- Closes the right end of a robot's scrubbing deck and holds the motors of its two roller brushes.
- x runs aft from the drive axle, z up from the floor with the deck down.
- Roller axes: (−352, 50) and (−248, 50); brushes 100 mm across.
- Each motor has a 20 mm pilot, 8 mm long with the lead in it, and four M5 threads, 7 mm deep, on a 38 mm circle at 45 degrees.
- Deck hood: top at z = 118; front wall at x = −423, down to z = 62; rear wall at x = −142, down to a shelf whose underside is at z = 14.
- A side flap's bracket is welded outside, at z 100 to 104.
- Peak torque 3.6 N m per motor. With the far end open, motor and brush hang from here: 2.7 kg, centred 150 mm inboard.
- Meets 10 mm thresholds, grit and water.
- Yearly need: 200.

With the far end open, each motor hangs from its flange: 2.7 × 9.81 × 0.15 = 4 N m. The plate is therefore 6 mm S235. That thickness also suits an M5 × 12 screw, which leaves 6 mm in the 7 mm thread. Peak torque puts only 3.6 / 0.019 / 4 = 47 N across each screw.

It is laser cut, with the screw holes drilled, then welded to the hood and coated with it. The 20.2 mm holes centre the motors by their pilots and let the leads out. Their play is only 0.1 mm all round, which the coat could fill, so they are plugged while the deck is coated and greased before the motors go in.

The outline follows the hood, except at the front. There the lower corner is cut back in a slope from z = 62 to z = 14 over 32 mm, with rounded ends. It works as a skid, so an edge in the floor lifts the deck instead of stopping it. The straight lower edge at 14 mm closes the end of the litter shelf and clears a 10 mm threshold while the brushes are new. The deck rides on them, so once they have lost 4 mm in radius the edge touches, and the skid lifts the deck over.

The model, in CadQuery:

```python
"""Motor plate."""

import math
import cadquery as cq

ROLL_X = (-352, -248)
ROLL_D = 100
ROLL_PCD = 38
DECK_X = (-423, -142)
DECK_TOP = 118
DECK_LIP = 62
DECK_LOW = 14
END_T = 6


def polar(r, angle, centre=(0, 0)):
    return centre[0] + r * math.cos(math.radians(angle)), centre[1] + r * math.sin(math.radians(angle))


def circle(d, count, start=0, centre=(0, 0)):
    """Points on a pitch circle."""
    return [polar(d / 2, start + 360 * k / count, centre) for k in range(count)]


ROLL_SPOTS = [(x, ROLL_D / 2) for x in ROLL_X]
ROLL_SCREWS = [p for spot in ROLL_SPOTS for p in circle(ROLL_PCD, 4, 45, spot)]


def deck_end(top):
    """A plate that closes an end of the hood, with a skid in front."""
    x0, x1 = DECK_X
    points = [(x0, top), (x0, DECK_LIP), (x0 + 32, DECK_LOW), (x1, DECK_LOW), (x1, top)]
    body = cq.Workplane("XZ").polyline(points).close().extrude(END_T)
    for (x, z), r in zip(points, (4, 10, 15, None, 4)):
        if r:
            corner = cq.selectors.NearestToPointSelector((x, -END_T / 2, z))
            body = body.edges("|Y").edges(corner).fillet(r)
    return body


plate = (
    deck_end(DECK_TOP)
    .faces("<Y")
    .workplane(origin=(0, 0, 0))
    .pushPoints(ROLL_SPOTS)
    .hole(20.2)
    .pushPoints(ROLL_SCREWS)
    .hole(5.5)
)

result = plate
```
